We need the driven wheel between a small servo motor and a strain-wave reducer. A robot has two such drives, so 1,200 wheels a year.

Datum: the end face of the reducer's hollow input shaft, positive away from the reducer.
- Shaft: 38 mm outside, 27 mm bore, four M3 threads, 6 mm deep, on a 32.5 mm circle in its end.
- Mating gear: module 1.25, 20° involute, its teeth from −3 to +7 mm. The ratio from the 36-tooth motor pinion must be 1.556. In one drive the pinion meshes directly, at 57.5 mm centres; in the other, idlers lie between.
- A cable tube, 26 mm across, passes through the middle in one of the drives.
- Housing walls stand at −8 and +9 mm. On the first, the heads of the reducer's six M4 screws, 7 mm across on a 72 mm circle, reach to −4 mm.

It turns at up to 2,750 rpm in grease, reversing all the time, and sees 2.3 N m at most. Running true matters, because the reducer follows every error.

36 × 1.556 gives 56 teeth, and (36 + 56) × 1.25 / 2 = 57.5 mm confirms the centres. The tooth force is small, 2.3 / 0.035 = 66 N. Wear from fast reversing decides the material, so the wheel is 16MnCr5, hobbed and case-hardened.

All of it lies within the 10 mm tooth width. No hub stands in the hob's way, and 2 mm stay free to the nearer wall. On the reducer's side the teeth pass the heads of its M4 screws with 1 mm to spare.

From the reducer's side, a 38 mm seat, 3 mm deep, centres the wheel on the shaft; it is ground after hardening so that the teeth run true. Next comes a 3.5 mm web with a 27 mm hole, which clears the cable tube. Four 3.4 mm holes on the 32.5 mm circle clamp this web to the shaft's end. The screw heads lie in a 44 mm recess, 3.5 mm deep, and so stay below the wheel's face.

CAD program (build123d, mm):

```python
"""Wrist gear. The end face of the reducer's input shaft lies at z = -15, and +z points toward the reducer."""

from dataclasses import dataclass
from functools import cache
from math import acos, cos, degrees, pi, radians, sin, tan
from typing import NamedTuple
from build123d import *

LEAD = 0.5  # lead-in chamfer
PITCH = {2: 0.4, 2.5: 0.45, 3: 0.5, 4: 0.7, 5: 0.8, 6: 1, 8: 1.25, 10: 1.5, 12: 1.75, 16: 2, 20: 2.5}
CLEAR = {2: 2.4, 2.5: 2.9, 3: 3.4, 4: 4.5, 5: 5.5, 6: 6.6, 8: 9, 10: 11, 12: 13.5, 16: 20}
SINK = {2: 4.3, 3: 6, 4: 8, 5: 10, 6: 11, 8: 15, 10: 18, 12: 20}
DRILL_POINT = 118
BACKLASH = 0.06  # times the module, off each wheel
GEAR_EDGE = 0.3


class Gear(NamedTuple):
    module: float
    teeth: int
    start: float
    end: float

    @property
    def radius(self):
        return self.module * self.teeth / 2

    @property
    def outside(self):
        return self.module * (self.teeth + 2)


WAVE_SHAFT = 38
WAVE_BORE = 27
WRIST_WHEEL = Gear(1.25, 56, -22, -12)
WHEEL_SCREWS, WHEEL_WEB, WHEEL_RECESS = (3, 32.5, 4, 8), (-18.5, -15), 44  # screw, circle, number, length; the web that they clamp on the input's end


def polar(radius, angle):
    return radius * cos(radians(angle)), radius * sin(radians(angle))


def ring(number, radius, start=0.0, about=(0, 0)):
    return [(about[0] + x, about[1] + y) for x, y in (polar(radius, start + k * 360 / number) for k in range(number))]


def outline(corners, plane=Plane.XY):
    """A face from corners (x, y) or (x, y, radius)."""
    runs = []
    for before, corner, after in zip([corners[-1], *corners], corners, [*corners[1:], corners[0]]):
        here, radius = Vector(*corner[:2]), corner[2] if len(corner) > 2 else 0
        a, b = (Vector(*before[:2]) - here).normalized(), (Vector(*after[:2]) - here).normalized()
        half = acos(max(-1, min(1, a.dot(b)))) / 2
        reach = radius / tan(half)
        runs.append((here + a * reach, here + (a + b).normalized() * (radius / sin(half) - radius) if radius else None, here + b * reach))
    edges = []
    for (start, middle, end), following in zip(runs, [*runs[1:], runs[0]]):
        if middle is not None:
            edges.append(Edge.make_three_point_arc(start, middle, end))
        if (following[0] - end).length > 1e-6:
            edges.append(Edge.make_line(end, following[0]))
    return plane * Face(Wire(edges))


def level(z):
    """Seen from above: x, y."""
    return Plane.XY.offset(z)


def underside(z):
    """Seen from below: x, -y."""
    return Plane((0, 0, z), x_dir=(1, 0, 0), z_dir=(0, 0, -1))


def turn(profile, plane=Plane.XY, mode=Mode.ADD):
    """Revolves a profile (radius, z) about the plane's normal."""
    revolve(outline(profile, Plane(plane.location * Plane.XZ.location)), Axis(plane.origin, plane.z_dir), mode=mode)


def stepped(start, outside, inside=(), edge=LEAD):
    """The profile of a turned piece: steps (diameter, to z) outside and inside, upward from start, with its edges broken."""
    def side(steps):
        return [point for (d, z), z0 in zip(steps, [start, *[s[1] for s in steps]]) for point in ((d / 2, z0), (d / 2, z))]

    points = side(outside) + side(inside or [(0, outside[-1][1])])[::-1]
    profile = []
    for before, corner, after in zip([points[-1], *points], points, [*points[1:], points[0]]):
        a, b = Vector(*corner) - Vector(*before), Vector(*after) - Vector(*corner)
        if corner[0] and a.cross(b).Z > 0 and edge:
            size = min(edge, a.length * 0.4, b.length * 0.4)
            profile += [(p.X, p.Y) for p in (Vector(*corner) - a.normalized() * size, Vector(*corner) + b.normalized() * size)]
        else:
            profile.append(corner)
    return profile


@dataclass
class Holes:
    """Drilled, tapped or reamed from a plane whose normal points out of the metal."""
    plane: Plane
    spots: list
    d: float
    depth: float
    kind: str = "drill"
    sink: tuple = ()  # counterbore: diameter, depth
    pitch: float = 0
    rise: float = 0  # metal that stands above the plane
    through: float = 0  # how deep the drill runs on under a pin's seat, so that the pin can be driven out

    @property
    def lead(self):
        return self.pitch or PITCH[self.d]

    @property
    def drill(self):
        return {"drill": self.d, "ream": self.d - (0.2 if self.d < 13 else 0.5)}.get(self.kind) or round((self.d - self.lead) * 20) / 20

    @property
    def drill_depth(self):
        return self.through or self.depth + (2.5 * self.lead if self.kind == "tap" else 1.5 if self.kind == "ream" else 0)

    def profile(self):
        if not self.depth:
            return [(0, self.rise), (self.sink[0] / 2, self.rise), (self.sink[0] / 2, -self.sink[1]), (0, -self.sink[1])]
        mouth = [(self.sink[0] / 2, self.rise), (self.sink[0] / 2, -self.sink[1]), (self.d / 2, -self.sink[1])] if self.sink else [(self.d / 2, self.rise)]
        pilot = [(self.drill / 2, -self.depth), (self.drill / 2, -self.drill_depth)] if self.kind != "drill" else []
        return [(0, self.rise), *mouth, (self.d / 2, -self.depth), *pilot, (0, -self.drill_depth - self.drill / 2 / tan(radians(DRILL_POINT / 2)))]

    def solids(self):
        tool = Solid.revolve(outline(self.profile(), Plane.XZ), 360, Axis.Z)
        return [self.plane.location * Pos(*spot) * tool for spot in self.spots]


def machine(features):
    """Takes seats, pockets and holes out of the piece that is being built."""
    add([solid for feature in features for solid in feature.solids()], mode=Mode.SUBTRACT)


def clearance(plane, spots, screw, wall, sink=0):
    """Holes for screws through a wall, with counterbores of that depth."""
    return Holes(plane, list(spots), CLEAR[screw], wall + 0.5, sink=(SINK[screw], sink) if sink else ())


def teeth(gear):
    """Involute teeth of 20 degrees, with a tooth on +x."""
    pressure = radians(20)
    base, root, tip = gear.radius * cos(pressure), gear.radius - 1.25 * gear.module, gear.outside / 2
    half = (pi / 2 - BACKLASH) / gear.teeth + tan(pressure) - pressure
    start = max(base, root)

    def flank(radius, side, middle):
        angle = acos(min(base / radius, 1))
        return polar(radius, middle + side * degrees(half - tan(angle) + angle))

    edges, step = [], 360 / gear.teeth
    for middle in (k * step for k in range(gear.teeth)):
        for side in (-1, 1):
            edges.append(Edge.make_three_point_arc(*(flank(r, side, middle) for r in (start, (start + tip) / 2, tip))))
            if root < start:
                edges.append(Edge.make_line(flank(root, side, middle), flank(start, side, middle)))
        edges.append(Edge.make_three_point_arc(flank(tip, -1, middle), polar(tip, middle), flank(tip, 1, middle)))
        edges.append(Edge.make_three_point_arc(flank(root, 1, middle), polar(root, middle + step / 2), flank(root, -1, middle + step)))
    return level(gear.start) * Face(Wire(edges))


def add_teeth(gear):
    extrude(teeth(gear), amount=gear.end - gear.start, dir=(0, 0, 1))


def bore_wall(start, steps):
    """The wall of a stepped bore with its lead-ins, from the top down."""
    return stepped(start, [(400, steps[-1][1])], steps, GEAR_EDGE)[4:]


def cut_bore(start, steps):
    wall = bore_wall(start, steps)
    turn([(0, wall[0][1]), *wall, (0, start)], mode=Mode.SUBTRACT)


WRIST_GEAR_BORE = [(WHEEL_RECESS, WHEEL_WEB[0]), (WAVE_BORE, WHEEL_WEB[1]), (WAVE_SHAFT, WRIST_WHEEL.end)]
WRIST_GEAR_SPOTS = ring(WHEEL_SCREWS[2], WHEEL_SCREWS[1] / 2)
WRIST_GEAR_HOLES = [clearance(underside(WHEEL_WEB[0]), WRIST_GEAR_SPOTS, WHEEL_SCREWS[0], WHEEL_WEB[1] - WHEEL_WEB[0])]


@cache
def make_wrist_gear():
    with BuildPart() as wheel:
        add_teeth(WRIST_WHEEL)
        cut_bore(WRIST_WHEEL.start, WRIST_GEAR_BORE)
        machine(WRIST_GEAR_HOLES)
    return wheel.part


result = make_wrist_gear()
```
